In a 17 kW spindle motor this core carries a three-phase winding and guides the field of a four-pole magnet rotor, 53 mm across and 120 mm long, which turns inside it at up to 42,000 rpm on the same axis. A water-cooled aluminium jacket with an 86 mm bore surrounds it and must take both its heat and its reaction torque, up to 13.4 Nm for short spells; at each end the jacket has 24 mm of length for end windings, which are cast in epoxy with the core. The supply reaches 1,400 Hz and 67 A, and 300 motors are built a year.

At 1,400 Hz eddy currents would heat thick sheet, so the core is stamped from 0.2 mm NO20, stacked and bonded. Eddy loss goes with thickness squared, about a third of that in 0.35 mm sheet.

The 54 mm bore leaves 0.5 mm round the rotor, and the stack is as long as the magnets, 120 mm. At 13.4 Nm the shear at the bore is 13.4 / (π/2 × 0.054² × 0.12) = 24 kPa, moderate with water cooling.

There are 24 slots, which gives two per pole and phase. The teeth are 2.8 mm wide along the whole slot, so the flux density stays even, and the slots widen outward to hold more copper. Mouths of 1.8 mm let the wire in. About 7.3 mm of ring behind the slots carries the flux from pole to pole.

The outside is ground to 86.09 mm. The jacket is shrunk on with 0.09 mm of overlap, which holds the core against turning and gives its heat a close path to the water.

The part in build123d (millimetres):

```python
"""Stator core."""

from math import cos, radians, tan
from build123d import *

CORE_L = 120
CORE_D = 86
CORE_BORE = 54
CORE_SHRINK = 0.09
SLOTS, TOOTH_W, SLOT_FROM, SLOT_TO, SLOT_MOUTH = 24, 2.8, 28, 35.6, 1.8


def slot_sketch():
    half = radians(180 / SLOTS)
    side = [(r, r * tan(half) - TOOTH_W / 2 / cos(half)) for r in (SLOT_FROM, SLOT_TO)]
    with BuildSketch() as slots, PolarLocations(0, SLOTS, 180 / SLOTS):
        Polygon(*[(r, -w) for r, w in side], *side[::-1], align=None)
    return slots.sketch


stock = 0

with BuildPart() as stator:
    with BuildSketch():
        Circle((CORE_D + CORE_SHRINK) / 2 + stock)
        Circle(CORE_BORE / 2, mode=Mode.SUBTRACT)
        add(slot_sketch(), mode=Mode.SUBTRACT)
        with PolarLocations(SLOT_FROM, SLOTS, 180 / SLOTS):
            Rectangle(4, SLOT_MOUTH, mode=Mode.SUBTRACT)
    extrude(amount=CORE_L)

result = stator.part
```
